The electronics head of a vacuum gauge plugs onto the cell from above and must lock at any angle. This part is the head's base. Heights start at the magnet unit's casing, on which it stands.

- Below: casing 63.5 mm across; on it a step 54 mm across and 4 mm high.
- Centre: steel tube, 29 mm, up to 12.5 mm, with a groove 27.8 mm across at 9.5 mm; above it a 28.7 mm cover.
- Lock: M3 × 8 set screw in an M3 nut (5.5 mm across flats, 2.4 mm thick), turned from the +Y side. The key must not reach the circuit boards.
- Above: a shield's floor at 16 mm, with a 35 mm hole in its middle, held by three M3 × 8 screws from below, which go into the circuit boards' standoffs, on a 43 mm circle at 15°, 135° and 255°; heads 5.6 mm, washers 1 mm.
- Around: a cap, from 3 mm up, 58 mm inside at its rim and narrowing upwards by 2.5° a side. Two of its ribs, 7.4 mm apart at y 27, keep it from turning.
- Cable pull: 50 N.

So many seats in one small ring suit a moulding, and glass-filled PBT is stiff enough to hold a nut under load.

A hub of 29.2 mm bore guides the part on the tube. A skirt of 54.4 mm bore fits over the step, and a 63 mm band closes the outside. The skirt narrows upwards from 57.5 to 57.2 mm, inside the cap.

The nut drops into a pocket 5.7 × 2.6 mm at y 18, narrow enough to stop it turning; the shield's floor then covers most of the opening. A 3.2 mm hole leads the screw through to the groove, drafted for a side core. Outside the pocket a tunnel, 7.2 mm wide, encloses the key's way, and the cap's ribs straddle it with 0.1 mm a side.

Three bosses, tied to the hub, rise to 16 mm. Wells 6.2 mm wide at the top let the screw heads in from below and leave a 2.5 mm floor to clamp.

CAD program (FreeCAD, mm):

```python
"""Carrier."""

import FreeCAD as App
import Part
from FreeCAD import Vector
from math import asin, cos, degrees, radians, sin, tan

EDGE = 0.3  # chamfer at the foot of the hub's bore
M3_CLEAR = 3.2
M3_FREE = 3.4
UNIT_Z = 19
TUBE_D = 29
LOCK_Z = 57
CASING_H = 24.5
STEP_D, STEP_H = 54, 4
WALL = 2
DRAFT = 1
ROOT_R = 0.5
BAND_D, BAND_H, BAND_R = 63, 2.7, 0.8
SKIRT_D, SKIRT_BORE = 57.2, STEP_D + 0.4
FLOOR_TOP = STEP_H + WALL
HUB_D, HUB_BORE, HUB_TOP = 32.8, TUBE_D + 0.2, 16
POSTS = 3
POST_CIRCLE = 43
POST_START = 15
BOSS_D = 9.4
BOSS_BORE = 6.2
BOSS_FLOOR = 2.5
NUT_SLOT = (5.7, 2.6)
NUT_Y = 18
TUNNEL_W, TUNNEL_H, TUNNEL_END = M3_CLEAR + 2 * WALL, 7.5, 28.2
CARRIER_Z = UNIT_Z + STEP_H + CASING_H


def on_circle(d, count, start):
    return [(d / 2 * cos(a), d / 2 * sin(a)) for a in (radians(start + 360 * k / count) for k in range(count))]


POST_AT = on_circle(POST_CIRCLE, POSTS, POST_START)


def drafted_block(x, y, length, width, height, taper):
    """A block on the floor, centred on x and y, its sides leaning inwards by the taper."""
    wires = []
    for z, inset in ((FLOOR_TOP, 0), (FLOOR_TOP + height, height * tan(radians(taper)))):
        dx, dy = length / 2 - inset, width / 2 - inset
        wires.append(Part.makePolygon([Vector(x - dx, y - dy, z), Vector(x + dx, y - dy, z), Vector(x + dx, y + dy, z),
                                       Vector(x - dx, y + dy, z), Vector(x - dx, y - dy, z)]))
    return Part.makeLoft(wires, True, True)


def drafted_boss():
    """A boss on the x axis with its tie to the hub; the draft rounds the inner corners between them."""
    up = Vector(0, 0, 1)
    x, r = POST_CIRCLE / 2, BOSS_D / 2
    back = x - BOSS_D
    inset = (HUB_TOP - FLOOR_TOP) * tan(radians(DRAFT))
    half = asin(WALL / r)  # half the angle that the tie takes from the boss
    middle = (radians(90) + half) / 2
    corner_x = x - r * cos(half)

    # points on the left (y > 0) and right (y < 0) of the tie
    corner, tie_top, boss_top, arc_top, back_low, back_top = [
        [Vector(px, side * py, pz) for side in (1, -1)] for px, py, pz in (
            (corner_x, WALL, FLOOR_TOP),
            (corner_x, WALL - inset, HUB_TOP),
            (x - (r - inset) * cos(half), (r - inset) * sin(half), HUB_TOP),
            (corner_x + inset * cos(middle), WALL - inset * sin(middle), HUB_TOP),
            (back, WALL, FLOOR_TOP),
            (back, WALL - inset, HUB_TOP))]

    bottom = Part.makePolygon([corner[0], back_low[0], back_low[1], corner[1]]).Edges
    bottom.append(Part.Arc(corner[1], Vector(x + r, 0, FLOOR_TOP), corner[0]).toShape())
    top = Part.makePolygon([tie_top[0], back_top[0], back_top[1], tie_top[1]]).Edges
    top.append(Part.Arc(tie_top[1], arc_top[1], boss_top[1]).toShape())
    top.append(Part.Arc(boss_top[1], Vector(x + r - inset, 0, HUB_TOP), boss_top[0]).toShape())
    top.append(Part.Arc(boss_top[0], arc_top[0], tie_top[0]).toShape())
    faces = [Part.Face(Part.Wire(bottom)), Part.Face(Part.Wire(top))]

    for points in ([back_low[0], back_low[1], back_top[1], back_top[0]],
                   [back_low[0], corner[0], tie_top[0], back_top[0]],
                   [back_low[1], corner[1], tie_top[1], back_top[1]]):
        faces.append(Part.Face(Part.makePolygon(points + points[:1])))

    turn = 90 - degrees(half)
    faces.append(Part.LineSegment(corner[0], tie_top[0]).toShape().revolve(corner[0], up, turn))
    faces.append(Part.LineSegment(corner[1], boss_top[1]).toShape().revolve(corner[1], up, turn))
    faces.append(Part.LineSegment(corner[1], boss_top[1]).toShape().revolve(Vector(x, 0, 0), up, 360 - 2 * degrees(half)))
    return Part.Solid(Part.Shell(faces))


def rings(shape, r, heights):
    """The circular edges of radius r at the given heights."""
    return [e for e in shape.Edges if isinstance(e.Curve, Part.Circle) and abs(e.Curve.Radius - r) < 1e-4
            and any(abs(e.Curve.Center.z - z) < 1e-4 for z in heights)]


def set_screw_hole(reach):
    """The set screw's hole, drafted towards the outside."""
    start = HUB_BORE / 2 - 1
    length = reach - start
    return Part.makeCone(M3_CLEAR / 2, M3_CLEAR / 2 + length * tan(radians(DRAFT / 2)), length,
                         Vector(0, start, LOCK_Z - CARRIER_Z), Vector(0, 1, 0))


def screw_wells():
    """The room in each boss for a board screw's head."""
    depth = HUB_TOP - BOSS_FLOOR
    return [Part.makeCone(BOSS_BORE / 2 + depth * tan(radians(DRAFT)), BOSS_BORE / 2, depth, Vector(x, y, 0))
            for x, y in POST_AT]


lean = HUB_TOP * tan(radians(DRAFT / 2))
section = [(SKIRT_BORE / 2, 0), (BAND_D / 2, 0), (BAND_D / 2, BAND_H), (SKIRT_D / 2 + lean, BAND_H), (SKIRT_D / 2, FLOOR_TOP),
           (HUB_D / 2, FLOOR_TOP), (HUB_D / 2 - lean, HUB_TOP), (HUB_BORE / 2 + lean, HUB_TOP), (HUB_BORE / 2, STEP_H),
           (SKIRT_BORE / 2 - lean / 2, STEP_H)]
outline = Part.makePolygon([Vector(x, 0, z) for x, z in section + section[:1]])
carrier = Part.Face(outline).revolve(Vector(0, 0, 0), Vector(0, 0, 1), 360)
carrier = carrier.makeFillet(BAND_R, rings(carrier, BAND_D / 2, (0, BAND_H)))
carrier = carrier.makeFillet(ROOT_R, rings(carrier, HUB_D / 2, (FLOOR_TOP,)))
carrier = carrier.makeChamfer(EDGE, rings(carrier, HUB_BORE / 2, (STEP_H,)))

# bosses under the standoffs, each tied to the hub
rise = HUB_TOP - FLOOR_TOP
boss = drafted_boss()
raised = [boss.rotated(Vector(0, 0, 0), Vector(0, 0, 1), POST_START + 360 * k / POSTS) for k in range(POSTS)]
# pocket for the set screw's nut
raised.append(drafted_block(0, NUT_Y - WALL / 2, NUT_SLOT[0] + 2 * WALL, NUT_SLOT[1] + 3 * WALL, rise, DRAFT))
core = Part.makeCylinder((HUB_D + HUB_BORE) / 4, HUB_TOP)
carrier = carrier.multiFuse([r.cut(core) for r in raised]).removeSplitter()

# a tunnel backs the pocket and shuts the key's way off from the boards
tunnel = drafted_block(0, (NUT_Y + TUNNEL_END) / 2, TUNNEL_W, TUNNEL_END - NUT_Y, TUNNEL_H, DRAFT)
carrier = carrier.fuse(tunnel).removeSplitter()

for well in screw_wells():
    carrier = carrier.cut(well)
for x, y in POST_AT:
    carrier = carrier.cut(Part.makeCylinder(M3_FREE / 2, HUB_TOP + 2, Vector(x, y, -1)))
carrier = carrier.cut(drafted_block(0, NUT_Y, NUT_SLOT[0], NUT_SLOT[1], rise, -DRAFT / 2))
carrier = carrier.cut(set_screw_hole(BAND_D / 2))

result = carrier.removeSplitter()
Part.show(result)
```
